A circulating fan must run at 1,160 rpm from a 1,450 rpm motor whose pulley has a 160 mm pitch diameter. This is the pulley on the fan's shaft. It takes a banded pair of B-section V-belts, 17 x 11 mm at 19 mm spacing, and passes 45 N m. The shaft end is 38 mm in diameter and 80 mm long from its shoulder. Its key, 10 mm wide and 50 mm long, stands 3 mm proud at mid-length. A washer screwed to the shaft's end has to pull the pulley against the shoulder. The guard leaves 128 mm of radius and 116 mm of length from the shoulder. We need 72 each year.

The speeds set the pitch diameter: 160 x 1,450 / 1,160 = 200 mm, or 208.4 mm outside. Two 38° grooves, 15 mm deep, fit in a rim 44 mm wide. The rim sits at the shoulder end, to keep the belt's pull close to the bearing.

A 76 mm hub carries the bore on to 82 mm. That is 2 mm more than the shaft end, so the washer clamps the pulley and not the shaft. The key sees 45 N m / 19 mm = 2.4 kN, about 20 MPa on its flat side.

Cast iron wears well under belts, and the rim runs at only 12.7 m/s. Everything is turned on the bore's axis, then the keyway is cut 3.3 mm deep. I leave the body solid: it weighs about 10 kg, but needs no casting pattern.

CAD program (OpenSCAD, mm):

```openscad
// Fan pulley.

$fn = 240;

LEAD_IN = 1;
SEAT_D = 38;
HUB_L = 82;
FAN_KEY_W = 10;  // DIN 6885
FAN_KEY_HUB = 3.3;
FAN_PULLEY_D = 200;
PULLEY_W = 44;
PULLEY_HUB_D = 76;
VEE_W = 17;
VEE_ABOVE = 4.2;
VEE_DEEP = 15;
VEE_ANGLE = 38;
VEE_PITCH = 19;
BOTH = [1, -1];
eps = 0.01;

pitch_d = FAN_PULLEY_D;
rim_r = pitch_d / 2 + VEE_ABOVE;

// Half section (radius, height) of the rim and hub, with lead-ins at both ends.
module pulley_blank() {
    bore_r = SEAT_D / 2;
    hub_r = PULLEY_HUB_D / 2;
    polygon([
        [bore_r + LEAD_IN, 0],
        [rim_r - LEAD_IN, 0],
        [rim_r, LEAD_IN],
        [rim_r, PULLEY_W],
        [hub_r, PULLEY_W],
        [hub_r, HUB_L - LEAD_IN],
        [hub_r - LEAD_IN, HUB_L],
        [bore_r + LEAD_IN, HUB_L],
        [bore_r, HUB_L - LEAD_IN],
        [bore_r, LEAD_IN]
    ]);
}

// Section (radius, height) of a V groove that begins at radius `top`.
module vee_section(top, middle, depth) {
    narrow = VEE_W / 2 - depth * tan(VEE_ANGLE / 2);
    polygon([
        [top + eps, middle - VEE_W / 2],
        [top + eps, middle + VEE_W / 2],
        [top, middle + VEE_W / 2],
        [top - depth, middle + narrow],
        [top - depth, middle - narrow],
        [top, middle - VEE_W / 2]
    ]);
}

module pulley_grooves() {
    for (s = BOTH)
        vee_section(rim_r, (PULLEY_W - s * VEE_PITCH) / 2, VEE_DEEP);
}

// Keyway toward +X.
module keyway() {
    translate([0, -FAN_KEY_W / 2, -eps])
        cube([SEAT_D / 2 + FAN_KEY_HUB, FAN_KEY_W, HUB_L + 2 * eps]);
}

difference() {
    rotate_extrude()
        difference() {
            pulley_blank();
            pulley_grooves();
        }
    keyway();
}
```
